This part seats one post of a light overhead frame on a steel rack upright. Take the datum at the top edge of the upright's web, on its aisle face and centre line. The upright is a lipped channel, open at the top and back, either 40 wide x 30 deep x 1.6 mm or 55 x 55 x 2 mm. Its web has two holes for M6 bolts, 19 mm apart and 37 mm down on the small one, 25 mm apart and 48 mm down on the large one. The post's 40 mm wide foot plate lies level, at most 8 mm above the datum, from 5 mm on the aisle side to 65 mm behind. Two M8 bolts come down through it, 15 and 50 mm behind the datum, and are tightened from above alone. The load is 175 N downward, indoors. M6 heads with washers are 6.5 mm high, and nothing may stand more than 15 mm into the aisle. 20,000 are needed a year.

The weight should go straight onto the upright's end, so the part is an angle with a level leg on top and a leg hanging down the web. The M8 bolts are tightened from above alone, so the level leg is tapped. In 5 mm S235 that gives four turns of thread.

Plate this thick is bent to a 5 mm inside radius, which would hold the upright's edge off the flat. The hanging leg therefore runs down clear of the web and steps in by 5 mm. The bend stands 10 mm into the aisle and the bolt heads 11.5 mm.

Two 7 mm slots splay from 19 to 25 mm apart and cover both hole patterns. The 42 mm width leaves 5 mm of plate, one thickness, beside them.

A progressive die pierces, steps and forms the part from strip. It is tapped, tumbled and zinc plated, since about 8 µm of zinc leaves the threads usable.

The model, in CadQuery:

```python
"""Bracket. Origin on the post's axis, on the top face."""

from math import atan2, degrees, hypot, radians, tan
import cadquery as cq

M8 = 8
CLEAR_M6 = 7
SECTION = 40
TAB_L = 70
TAB_PITCH = 35  # the inner bolt stands inside the post and is tightened first, through its open side
BRACKET_H, BRACKET_T = 62, 5
BRACKET_W = 42  # wider than the post, for a web of one thickness beside the slots
BRACKET_R = 5  # the hanging leg steps in by this radius, so the upright's top edge clears the bend and seats flat
STEP_DOWN, STEP_ANGLE = 17.5, 30  # the step's upper corner below the top, and its slope
BRACKET_CORNER_R = 5
RACK_SLOT_TOP = (9.5, 42)  # from the middle and down from the top: the light rack's pin holes
RACK_SLOT_END = (12.5, 53)  # the slots splay to meet the wider upright's holes
RACK_FACE = SECTION / 2 - BRACKET_R  # post's axis to the upright's web
STEP_RUN = BRACKET_R / tan(radians(STEP_ANGLE))
TAB_HOLES = [(0, 0), (TAB_PITCH, 0)]

half = BRACKET_T / 2
knee, leg = -SECTION / 2 - half, -RACK_FACE - half
tip = TAB_L - SECTION / 2
step_end = STEP_DOWN + STEP_RUN
mitre = half * tan(radians(STEP_ANGLE / 2))  # the sheet's corners at the step lie this far above and below its mid-line's

# the sheet's two sides in x and z, with sharp bends
outside = [
    (tip, 0),
    (knee - half, 0),
    (knee - half, -STEP_DOWN - mitre),
    (leg - half, -step_end - mitre),
    (leg - half, -BRACKET_H),
]
inside = [
    (tip, -BRACKET_T),
    (knee + half, -BRACKET_T),
    (knee + half, -STEP_DOWN + mitre),
    (leg + half, -step_end + mitre),
    (leg + half, -BRACKET_H),
]
bracket = cq.Workplane("XZ").polyline(outside + inside[::-1]).close().extrude(BRACKET_W / 2, both=True)

# the last bend turns the other way, so its tight side is the outside
tight = [inside[1], inside[2], outside[3]]
wide = [outside[1], outside[2], inside[3]]
for corners, radius in ((tight, BRACKET_R), (wide, BRACKET_R + BRACKET_T)):
    for x, z in corners:
        bracket = bracket.edges(cq.selectors.NearestToPointSelector((x, 0, z))).fillet(radius)

bracket = (
    bracket.edges("|Z and >X")
    .fillet(BRACKET_CORNER_R)
    .edges("|X and <Z")
    .fillet(BRACKET_CORNER_R)
    .copyWorkplane(cq.Workplane("XY"))
    .pushPoints(TAB_HOLES)
    .hole(M8, BRACKET_T)  # tapped M8
)

(top_y, top_down), (end_y, end_down) = RACK_SLOT_TOP, RACK_SLOT_END
slot_l = hypot(end_y - top_y, end_down - top_down) + CLEAR_M6
for side in (-1, 1):
    slot = (
        cq.Workplane("YZ", origin=(leg - half, 0, 0))
        .center(side * (top_y + end_y) / 2, -(top_down + end_down) / 2)
        .slot2D(slot_l, CLEAR_M6, degrees(atan2(top_down - end_down, side * (end_y - top_y))))
        .extrude(BRACKET_T)
    )
    bracket = bracket.cut(slot)

result = bracket
```
